Please design the spacer that surrounds each M8 clamp bolt beside a high-voltage coil. Two flat end cheeks with 9 mm bolt holes squeeze the coil stack. Their inner faces are 71 mm apart when the stack just touches.

The clamp force must reach the stack first. If the stack settles or the bolts are overtightened, the spacer must stop the cheeks' corners before they have come 1.2 mm closer. Each bolt is tightened to 5 N m, about 3.1 kN, and the spacer may have to bear all of it.

The bolt is earthed and the coil works at 2,000 V, so the bolt has to be covered by insulation between the cheeks, except for the small gap that the clamping needs. The nearest part of the coil stack is 16 mm from the bolt's axis. The field pulses to several tesla. Output: 160 a year.

The spacer has to insulate and also bear compression, so I use filament-wound glass-epoxy tube, sawn square at both ends. Metal would bring earth closer to the coil.

Length is the size that matters. At 70 mm it is 1 mm shorter than the gap, so the bolts load the coil stack before they load the sleeve. If the cheeks' corners are drawn in by that 1 mm, the sleeve becomes a solid stop, inside the 1.2 mm allowed.

The bore is 9 mm, the same as the cheeks' holes, and lets an M8 bolt through freely. The outside is 16 mm, which gives a 3.5 mm wall round the bolt and leaves 8 mm to the coil stack.

If one sleeve takes the whole 3.1 kN, its section of π/4 x (16² - 9²) = 137 mm² sees 23 MPa, a light load for this tube.

The model, in build123d:

```python
"""Sleeve."""

from build123d import *

SPIRAL_L = 30
SEPARATOR_T = 4
THERMAL_PAD_T = 0.5
SLEEVE_D = 16
SLEEVE_WALL = 3.5
COIL_L = 2 * SPIRAL_L + SEPARATOR_T
PLATE_T = 3
PLATE_Z = COIL_L / 2 + THERMAL_PAD_T  # this and CHEEK_Z count from the coil's middle
CHEEK_Z = PLATE_Z + PLATE_T
SLEEVE_L = 2 * CHEEK_Z - 1  # short, so that the bolts, at 5 N m, squeeze the coil
UP = (Align.CENTER, Align.CENTER, Align.MIN)
outside = SLEEVE_D
bore = SLEEVE_D - 2 * SLEEVE_WALL
length = SLEEVE_L

with BuildPart() as ring:
    Cylinder(outside / 2, length, align=UP)
    Hole(bore / 2)

result = ring.part
```
